So that a tug doesn't unplug a whole rack, this part holds the feed cord's connector in the inlet of a power unit against a 60 N pull. From the inlet's centre on the panel, with y up: M3 threads lie at x = ±24, and the inlet's bezel covers 35 x 27 mm and stands 3.2 mm high. The connector's grip is 31.5 to 32.5 mm wide and up to 24 mm high, and must go in and out freely when released. The panel ends at x = -30 mm on one side, 17.6 mm above and 26 mm below; on the other side an earth stud with 9 mm washers stands at x = 30.5, y = -14.5. It may stand out 30 mm. A fitter works it with a screwdriver, in dry rooms. Yearly need: 20,000.

Connectors differ in width by a millimetre, so the hood is a split band that closes on the grip. Its bore is 33 x 25 mm. Two lugs below stand 3 mm apart, and an M3 screw draws them together. One lug is tapped, with a 0.9 mm collar that brings the thread to 1.7 mm.

The strip is 0.76 mm stainless 304, quarter-hard so that it springs open again. It is pierced, tapped and blanked in a die, formed on a multi-slide and powder-coated black.

Two feet, 11 mm wide, step over the inlet's bezel with 0.15 mm clearance and reach 28.5 mm out, inside the panel's end. One has a round hole. The other has an oblique slot, because that half of the band swings in as it closes; its screw is tightened last.

The band stands 17 mm out from the panel. I estimate a hold of 65 to 100 N, which depends on friction and must be tested.

The part in OpenSCAD (millimetres):

```openscad
// Cord hood. One strip: the band, two lugs under its slit, and two stepped feet.

$fn = 96;
eps = 0.01;

SCREW_D = 3;  // every screw is M3
PLAY = 0.15;
INLET_FACE = 3.2;
HOOD = [34.5, 26.5, 5];
HOOD_T = 0.76;
HOOD_BEND = 0.8;
HOOD_TOP = 17;
HOOD_GAP = 3;  // the lugs stand open, ready for a cord
HOOD_LUG = 8;
HOOD_CORNER = 1;
HOOD_PITCH = 48;
FOOT_W = 11;
FOOT_STEP = 20.4;
FOOT_END = 28.5;
HOOD_HOLE = 3.6;
FOOT_SLIDE = [1.1, 2];  // one foot slides in a slot as its half of the band closes, and is tightened last
BRIDGE = INLET_FACE + HOOD_T + PLAY;  // the feet step over the inlet's bezel
HOOD_ROOT = BRIDGE + HOOD_BEND;
CLAMP_Y = -HOOD[1] / 2 - 4.2;
CLAMP_Z = (HOOD_ROOT + HOOD_TOP) / 2;
CLAMP_COLLAR = 0.9;
LUG_FACE = HOOD_GAP / 2 + HOOD_T;

function flat(c) = [c[0], c[1]];
function unit(v) = v / norm(v);

// An outline through corners [u, v, radius]; it starts and ends sharp, and its rounded corners are square.
function rounded(corners) = [
    for (i = [0 : len(corners) - 1])
        let (p = flat(corners[i]), r = corners[i][2])
        each r == 0 ? [p] :
            let (
                a = unit(p - flat(corners[i - 1])),
                b = unit(flat(corners[i + 1]) - p),
                steps = $fn / 4
            )
            [for (k = [0 : steps])
                let (t = 90 * k / steps)
                p - a * (r * (1 - sin(t))) + b * (r * (1 - cos(t)))]
];

// Half the section of a bent strip: line runs along one face, with the strip on its right.
function folded(line, t) =
    let (
        last = len(line) - 1,
        ways = [for (i = [0 : last - 1]) unit(flat(line[i + 1]) - flat(line[i]))],
        back = [
            for (i = [last : -1 : 0])
                let (
                    a = ways[max(i - 1, 0)],
                    b = ways[min(i, last - 1)],
                    mitre = (a + b) * (t / (1 + a * b)),
                    turn = sign(a[0] * b[1] - a[1] * b[0]),
                    r = line[i][2]
                )
                [line[i][0] + mitre[1], line[i][1] - mitre[0], r == 0 ? 0 : r + turn * t]
        ]
    )
    rounded(concat(line, back));

// The hood's outer face from its crown to a lug's tip, as [x, y, radius].
function band_line() =
    let (x = HOOD[0] / 2, y = HOOD[1] / 2, r = HOOD[2])
    [[0, y, 0], [x, y, r], [x, -y, r], [LUG_FACE, -y, HOOD_BEND], [LUG_FACE, -y - HOOD_LUG, 0]];

// The outer face of a side wall and its foot, as [x, z, radius].
function foot_line() =
    let (x = HOOD[0] / 2)
    [
        [x, HOOD_TOP, 0],
        [x, BRIDGE, HOOD_BEND],
        [FOOT_STEP, BRIDGE, HOOD_BEND + HOOD_T],
        [FOOT_STEP, HOOD_T, HOOD_BEND],
        [FOOT_END, HOOD_T, 0]
    ];

module both_sides() {
    children();
    mirror([1, 0, 0]) children();
}

module foot() {
    intersection() {
        rotate([90, 0, 0])
            linear_extrude(FOOT_W + 2 * eps, center = true)
                polygon(folded(foot_line(), HOOD_T));
        translate([0, 0, -eps])
            linear_extrude(HOOD_TOP + 2 * eps)
                polygon(rounded([
                    [0, -FOOT_W / 2, 0],
                    [FOOT_END, -FOOT_W / 2, HOOD_CORNER],
                    [FOOT_END, FOOT_W / 2, HOOD_CORNER],
                    [0, FOOT_W / 2, 0]
                ]));
    }
}

module screw_hole() {
    translate([HOOD_PITCH / 2, 0, -eps])
        cylinder(d = HOOD_HOLE, h = HOOD_T + 2 * eps);
}

module screw_slot() {
    hull()
        for (s = [0, 1])
            translate([-HOOD_PITCH / 2 - s * FOOT_SLIDE[0], s * FOOT_SLIDE[1], -eps])
                cylinder(d = HOOD_HOLE, h = HOOD_T + 2 * eps);
}

module feet() {
    difference() {
        both_sides() foot();
        screw_hole();
        screw_slot();
    }
}

module band() {
    tip = -HOOD[1] / 2 - HOOD_LUG;
    back = HOOD[1] / 2 + eps;
    intersection() {
        translate([0, 0, HOOD_ROOT - eps])
            linear_extrude(HOOD_TOP - HOOD_ROOT + 2 * eps)
                both_sides() polygon(folded(band_line(), HOOD_T));
        // Side view, with the lugs' corners rounded
        rotate([90, 0, 90])
            linear_extrude(HOOD[0] + 2 * eps, center = true)
                polygon(rounded([
                    [back, HOOD_ROOT, 0],
                    [tip, HOOD_ROOT, HOOD_CORNER],
                    [tip, HOOD_TOP, HOOD_CORNER],
                    [back, HOOD_TOP, 0]
                ]));
    }
}

// The clamp screw runs through both lugs, into a tapped collar on one of them
module collar() {
    translate([LUG_FACE - eps, CLAMP_Y, CLAMP_Z])
        rotate([0, 90, 0])
            cylinder(d = SCREW_D + HOOD_T, h = CLAMP_COLLAR + eps);
}

module clamp_holes() {
    translate([0, CLAMP_Y, CLAMP_Z]) {
        rotate([0, 90, 0])
            cylinder(d = SCREW_D, h = LUG_FACE + CLAMP_COLLAR + eps);
        rotate([0, -90, 0])
            cylinder(d = HOOD_HOLE, h = LUG_FACE + eps);
    }
}

module hood() {
    difference() {
        union() {
            feet();
            band();
            collar();
        }
        clamp_holes();
    }
}

hood();
```
